We need a fitting that holds the root of a drone's arm between two frame plates. Four go in each aircraft, 320 a year.

Datum: the arm tube's axis and the fitting's inner end. The tube is 42 mm outside and is clocked by a 3 mm pin from the side, 15 mm from the datum end. The floor's top face is 40 mm below the axis, the upper plate's underside 29 mm above. Each plate has M4 screws on the centreline, 6 and 24 mm from the end.

Two more M4 bolts pass down through the floor and want a firm seat. A leg clamp's is 30.4 mm to one side and 24.3 mm from the end, with a 7.6 mm head. A payload post's is 41.9 mm to the side and 4.4 mm from the end. In two of the four places this pair lies on the other side, mirrored.

Loads: 44 N m of bending from the arm, 370 N up from the leg, 120 N down from the post.

Everything here can share one outline, so the fitting is a 30 mm thick profile milled from 6061-T6, then drilled and tapped in a jig.

A 46 mm ring with a 42.2 mm bore takes the tube with a 0.1 mm bond line. A 14 mm wide head rises to the upper plate and a 9 mm leg goes down to the floor. The plates are 69 mm apart, so 44 N m becomes about 640 N at each, shared by two M4 screws. The upper threads break into the bore after 7.9 mm.

For the leg and post, a 2.5 mm web runs down beside the ring to a foot 4.5 mm thick, which reaches 47 mm from the axis. The 4.5 mm fillet in its corner ends just short of the clamp bolt's head.

The mirrored places need no second part. The foot has four holes instead of two, and the ring a pin hole on both sides, so the same piece fits when turned end for end.

The model, in build123d:

```python
"""Root fitting."""

from collections import namedtuple
from math import cos, radians, sin
from build123d import *

def sind(a): return sin(radians(a))


def cosd(a): return cos(radians(a))


def polar(r, a): return (r * cosd(a), r * sind(a))


def corners(x, y): return [(x, y), (-x, y), (-x, -y), (x, -y)]


Drill = namedtuple("Drill", "at along d depth kind pitch", defaults=("plain", None))  # kind: plain, tap, ream or sink
UP = (0, 0, 1)
CLEAR = {2.2: 2.5, 2.5: 2.9, 3: 3.4, 4: 4.5}  # clearance holes
GLUE = 0.2
SINK = 6.72  # countersink of ISO 10642 M3
ARMS = 6
AXIS_Z = 380
AZIMUTHS = [360 // ARMS * k for k in range(ARMS)]
BELLY_Z = 335
COLLAR_SCREW_ANGLES = (45, 135, 225, 315)
PLATE = 1.5
BELLY_SLEEVE = (8, 4.3, 3.5)
FLOOR_Z = BELLY_Z + BELLY_SLEEVE[2]
TRAY_Z = 409
ROOT_S, ROOT_LENGTH, ROOT_D, ROOT_HEAD, ROOT_LEG, ROOT_FILLET, ROOT_SCREWS = 111, 30, 46, 14, 9, 4.5, (6, 24)
OUTRIGGER_WEB, OUTRIGGER_REACH, OUTRIGGER_T = (19.5, 22), 47, 4.5  # the four diagonal fittings stand on the leg clamps and carry the rack's posts
STUB_TUBE_D = 42
ROOT_PIN = (3, 8)
HOOP_Y = 102
CLAMP_X = 94
POST_OFFSET = 23
POSTS = corners(CLAMP_X, HOOP_Y - POST_OFFSET)


def radial(s):
    """On an arm's root axis, s from the centre: z outward, y up."""
    return Plane(origin=(s, 0, 0), x_dir=(0, 1, 0), z_dir=(1, 0, 0)).location


def spot(place, x=0, y=0, z=0):
    return list((place * Pos(x, y, z)).position)


def heading(place, x=0, y=0, z=0):
    return list((place * Pos(x, y, z)).position - place.position)


ROOTS = [Rot(0, 0, a) * Pos(0, 0, AXIS_Z) for a in AZIMUTHS]
BLOCK_SCREWS = corners(CLAMP_X, HOOP_Y)
FITTINGS = [root * Pos(ROOT_S + ROOT_LENGTH / 2, 0, 0) * Rot(0, 0, 180 * (k in (2, 5))) * radial(-ROOT_LENGTH / 2) for k, root in enumerate(ROOTS)]  # two are turned round, so that each outrigger lies over a clamp


def drill(holes):
    if holes:
        add([Solid.make_cylinder(h.d / 2, h.depth, Plane(origin=h.at, z_dir=h.along)) for h in holes], mode=Mode.SUBTRACT)
    for h in holes:
        if h.kind == "sink":
            add(Solid.make_cone(SINK / 2, 0, SINK / 2, Plane(origin=h.at, z_dir=h.along)), mode=Mode.SUBTRACT)


def holes_up(points, z, d, depth, kind="plain"):
    return [Drill((x, y, z), UP, d, depth, kind) for x, y in points]


def holes_round(z, r, d, depth, kind="plain", angles=COLLAR_SCREW_ANGLES):
    return [Drill((*polar(r, a), z), (*polar(-1, a), 0), d, depth, kind) for a in angles]


def moved(place, holes):
    return [h._replace(at=tuple(spot(place, *h.at)), along=tuple(heading(place, *h.along))) for h in holes]


ROOT_UP, ROOT_DOWN = TRAY_Z - AXIS_Z, AXIS_Z - FLOOR_Z - PLATE
ROOT_TAPS = [Drill((0, y, s), (0, -1 if y > 0 else 1, 0), 4, depth, "tap") for y, depth in ((ROOT_UP, 9), (-ROOT_DOWN, 10)) for s in ROOT_SCREWS]
ROOT_PIN_HOLES = holes_round(ROOT_LENGTH / 2, ROOT_D / 2, ROOT_PIN[0] + GLUE / 4, 4, angles=[0, 180])
OUTRIGGER_HOLES = [h for k in (0, 1) for h in moved(FITTINGS[k + 1].inverse(), holes_up([BLOCK_SCREWS[k], POSTS[k]], FLOOR_Z + PLATE, CLEAR[4], OUTRIGGER_T))]


def root_outline(outrigger):
    with BuildSketch() as outline:
        Circle(ROOT_D / 2)
        Rectangle(ROOT_HEAD, ROOT_UP, align=(Align.CENTER, Align.MIN))
        Rectangle(ROOT_LEG, ROOT_DOWN, align=(Align.CENTER, Align.MAX))
        if outrigger:
            (inner, outer), top = OUTRIGGER_WEB, OUTRIGGER_T - ROOT_DOWN
            Polygon((-inner, 0), (-outer, 0), (-outer, top), (-OUTRIGGER_REACH, top), (-OUTRIGGER_REACH, -ROOT_DOWN), (-inner, -ROOT_DOWN), align=None)
            fillet([v for v in outline.vertices() if (Vector(v) - Vector(-outer, top)).length < 0.1], ROOT_FILLET)
        fillet([v for v in outline.vertices() if abs(v.Y) > 1 and Vector(v).length < ROOT_D / 2 + 0.1], ROOT_FILLET)
    return outline.sketch


outrigger = True

with BuildPart() as fitting:
    extrude(root_outline(outrigger), ROOT_LENGTH)
    drill(holes_up([(0, 0)], 0, STUB_TUBE_D + GLUE, ROOT_LENGTH) + ROOT_TAPS + [h._replace(d=3.3, depth=h.depth + 2) for h in ROOT_TAPS])
    drill(ROOT_PIN_HOLES + OUTRIGGER_HOLES if outrigger else ROOT_PIN_HOLES[:1])

result = fitting.part
```
